This pin steers a plug-in card onto a backplane connector before anything else touches. Take the board's top face as z 0, in mm.

Above the board, a funnelled socket for a 3.6 pin arrives up to 1 off line. The tip must lie between z 21.8 and 27.5, and takes 30 N sideways.

Around its foot is a plastic housing, into which the pin is pressed from below. The housing has a recess 5.7 wide and 1.2 high on the board, then a 3.8 bore up to z 7.8. Six crush ribs, 3.64 across, stand in the bore from z 1.4 to 3.0.

Below is an unplated 3.75 hole in the board. The connector's tails reach 1.4 down, and the pin must find its hole before they touch. An M2 screw comes from behind at 0.3 N·m; boards under 2.4 thick get a spacer. The side load must go into the board, not the plastic. Indoor electronics, 200,000 a year.

The side load settles the material. At the top of the flange, 30 N x 23.5 mm = 705 N·mm on a 3.7 mm section with a 1.6 mm hole gives about 150 MPa, which stainless 304 bears. It also needs no plating that could wear off in the socket.

A 5.4 mm flange, 1.2 mm thick, fills the recess's height and stands on the board, where the screw clamps it. Above it, a short band headed at 3.70 mm and knurled to 3.78 mm bites the ribs yet passes the bore. The 3.6 mm spigot reaches 2.2 mm down, 0.8 mm beyond the tails. Its M2 thread is 3.2 mm deep and leaves 0.8 mm of wall.

The tip stands at 24.7 mm. A cone at 30° to the axis takes up 1.37 mm of error and ends in a 0.5 mm nose radius.

The flange is 1.5 times the wire, so one cold-heading blow forms it with the band. The cone loses 94% of the wire's area, too much for heading, so it is turned and polished.

CAD program (CadQuery, mm):

```python
"""Guide pin."""

from math import cos, radians, sin, tan
import cadquery as cq

PIN_D, PIN_TOP = 3.6, 24.7
CONE, NOSE_R, PIN_R = 30, 0.5, 0.1
KNURL_D = 3.7
KNURL_TOP = 3.2
RAMP = 0.3
FLANGE_D, FLANGE_H = 5.4, 1.2  # stops the pin in the housing, and stands on the backplane against side loads
SPIGOT_L, SPIGOT_LEAD = 2.2, 0.3  # finds its hole before the tails touch, and keeps a reversed header off the board
THREAD, PITCH, THREAD_L, DRILL_L = 2.0, 0.4, 3.2, 4.5
TAP_DRILL = THREAD - PITCH
DRILL_POINT = TAP_DRILL / 2 * tan(radians(31))
EDGE = 0.1


def pin_outline():
    """The pin's outside as radius and height, from the middle of its foot to its tip."""
    nose = (NOSE_R * cos(radians(CONE)), PIN_TOP - NOSE_R * (1 - sin(radians(CONE))))
    cone_z = nose[1] - (PIN_D / 2 - nose[0]) / tan(radians(CONE))
    points = [(0, -SPIGOT_L), (PIN_D / 2 - SPIGOT_LEAD, -SPIGOT_L), (PIN_D / 2, SPIGOT_LEAD - SPIGOT_L), (PIN_D / 2, 0),
              (FLANGE_D / 2, 0), (FLANGE_D / 2, FLANGE_H), (KNURL_D / 2, FLANGE_H), (KNURL_D / 2, KNURL_TOP),
              (PIN_D / 2, KNURL_TOP + RAMP), (PIN_D / 2, cone_z), nose]
    side = cq.Wire.makePolygon([cq.Vector(r, 0, z) for r, z in points]).fillet(PIN_R)
    middle = radians((CONE + 90) / 2)
    tip = cq.Edge.makeThreePointArc(
        cq.Vector(nose[0], 0, nose[1]),
        cq.Vector(NOSE_R * cos(middle), 0, PIN_TOP - NOSE_R * (1 - sin(middle))),
        cq.Vector(0, 0, PIN_TOP),
    )
    return side.Edges() + [tip]


axis = cq.Edge.makeLine(cq.Vector(0, 0, PIN_TOP), cq.Vector(0, 0, -SPIGOT_L))
profile = cq.Wire.assembleEdges(pin_outline() + [axis])
pin = cq.Workplane("XZ").add(profile).toPending().revolve(360, (0, 0, 0), (0, 1, 0))

# Tapped hole, with its countersink and the drill's point
tapped_hole = (
    cq.Workplane("XZ")
    .polyline([
        (0, -SPIGOT_L),
        (THREAD / 2 + EDGE, -SPIGOT_L),
        (THREAD / 2, EDGE - SPIGOT_L),
        (THREAD / 2, THREAD_L - SPIGOT_L),
        (TAP_DRILL / 2, THREAD_L - SPIGOT_L),
        (TAP_DRILL / 2, DRILL_L - SPIGOT_L),
        (0, DRILL_L - SPIGOT_L + DRILL_POINT),
    ])
    .close()
    .revolve(360, (0, 0, 0), (0, 1, 0))
)

result = pin.cut(tapped_hole)
```
